Please design the mount that holds both servos of a drone's inspection arm in line with what they drive. Take the first servo's axis as datum, y back and z up, in mm.

The servos' axes are at (0, 0) and (46.5, -23.5). Each case has four holes for 2 mm thread-forming screws, at -7.5 and 22.5 along the case from the axis and 8 to either side. The first case points back, the second up. The horns are 16 across and stand 3 above the case. On the second horn turns a crank of 19.5 radius, whose underside is level with the horn's top.

Three M3 pillars, 25 long, stand on the arm at (14, -45.5), (54, 9) and (67, -49.5). The beam that carries the arm's feet slides through the plane of the mount, and sweeps y from -14.5 to 22 and z from -27 to -19.

Each servo can stall at 1 N m. Mass counts, since it flies. 60 a year.

All the interfaces lie in one plane, so this is a flat plate: 6061-T6, laser cut, with the screw holes drilled and countersunk afterwards.

The horn's height sets the thickness. With the cases on one face and the horns coming through, 2 mm of plate leaves 1 mm under the turning crank. That gap has no room for screw heads, so all eight servo screws are countersunk on the crank's side.

The horn openings are 16.6 mm, 0.3 mm clear all round. The pillar holes are 3.4 mm, which gives some play to line the servos up before the screws are tightened.

The outline is three arms to the pillars and just enough plate round the two hole patterns. It stays open at the front, where the beam passes 7.5 mm below the first servo's part of the plate. Stall torque acts in the plane of the plate, where it is stiffest. Two windows between the holes take out about 1 g.

The part in FreeCAD (millimetres):

```python
"""Servo plate, built about the first servo's axis: X runs back, Y up, and Z from the cases' face to the crank's side.

The points listed below are (back, up) from an origin 74 in front of that axis and 81 below it.
"""

import math
import FreeCAD as App
import Part
from FreeCAD import Vector


def polar(radius, angle, about=(0, 0)):
    return (about[0] + radius * math.cos(math.radians(angle)), about[1] + radius * math.sin(math.radians(angle)))


def turned(point, angle, about=(0, 0)):
    """A point of a frame that stands at about and is turned by angle."""
    return polar(point[1], angle + 90, polar(point[0], angle, about))


def seen_from(origin, point):
    return (point[0] - origin[0], point[1] - origin[1])


CLEAR = {2: 2.4, 2.5: 2.9, 3: 3.4}  # ISO 273 medium
PRINT_GAP = 0.3
PIVOT = (74, 81)
SERVO_L = 34
SERVO_NOSE = 9.5
HORN_D = 16
SERVO_MID = SERVO_L / 2 - SERVO_NOSE
SERVO_HOLES = [(SERVO_MID + a, b) for a in (-15, 15) for b in (-8, 8)]
SERVO_HEAD = 3.8
FEED_AT = (120.5, 57.5)
SERVOS = [(PIVOT, 0), (FEED_AT, 90)]  # axis, and the way the case lies
POSTS = [(88, 35.5), (128, 90), (141, 31.5)]
SERVO_PLATE_T = 2
SERVO_PLATE_OUTLINE = [(63, 69.5, 3), (108.5, 69.5, 4), (108.5, 52, 3), (83, 37, 3), (87, 30.5, 3), (112, 45.5, 3), (127, 45.5, 3), (140, 26, 3), (146.5, 31, 3),
                       (132.5, 51, 3), (131.5, 93.5, 3), (123, 93.5, 3), (118, 88, 3), (105, 88, 3), (100, 92.5, 3), (63, 92.5, 3)]
SERVO_PLATE_WINDOWS = [[(85.5, 76, 2), (100, 76, 2), (100, 85.5, 2), (85.5, 85.5, 2)], [(115.5, 69, 2), (125.5, 69, 2), (125.5, 79, 2), (115.5, 79, 2)]]


def rounded_outline(corners, origin=(0, 0)):
    """A polygon with its own radius at each corner."""
    points = [Vector(*seen_from(origin, c), 0) for c in corners]
    arcs = []
    for i, corner in enumerate(points):
        radius = corners[i][2]
        back = (points[i - 1] - corner).normalize()
        ahead = (points[(i + 1) % len(points)] - corner).normalize()
        half = back.getAngle(ahead) / 2
        setback = radius / math.tan(half)
        inward = (back + ahead).normalize()
        middle = corner + inward * (radius / math.sin(half) - radius)
        arcs.append((corner + back * setback, middle, corner + ahead * setback))
    edges = []
    for i, (start, middle, end) in enumerate(arcs):
        edges.append(Part.Arc(start, middle, end).toShape())
        edges.append(Part.LineSegment(end, arcs[(i + 1) % len(arcs)][0]).toShape())
    return Part.Face(Part.Wire(edges))


def servo_plate_holes():
    return [seen_from(PIVOT, turned(p, angle, axis)) for axis, angle in SERVOS for p in SERVO_HOLES]


thickness = SERVO_PLATE_T
up = Vector(0, 0, thickness)

plate = rounded_outline(SERVO_PLATE_OUTLINE, PIVOT).extrude(up)
for window in SERVO_PLATE_WINDOWS:
    plate = plate.cut(rounded_outline(window, PIVOT).extrude(up))
for axis, _ in SERVOS:
    plate = plate.cut(Part.makeCylinder(HORN_D / 2 + PRINT_GAP, thickness, Vector(*seen_from(PIVOT, axis), 0)))
for p in POSTS:
    plate = plate.cut(Part.makeCylinder(CLEAR[3] / 2, thickness, Vector(*seen_from(PIVOT, p), 0)))

sink = (SERVO_HEAD - CLEAR[2]) / 2  # 90 degree countersink
for centre in servo_plate_holes():
    plate = plate.cut(Part.makeCylinder(CLEAR[2] / 2, thickness, Vector(*centre, 0)))
    plate = plate.cut(Part.makeCone(CLEAR[2] / 2, SERVO_HEAD / 2, sink, Vector(*centre, thickness - sink)))

result = plate
Part.show(result)
```
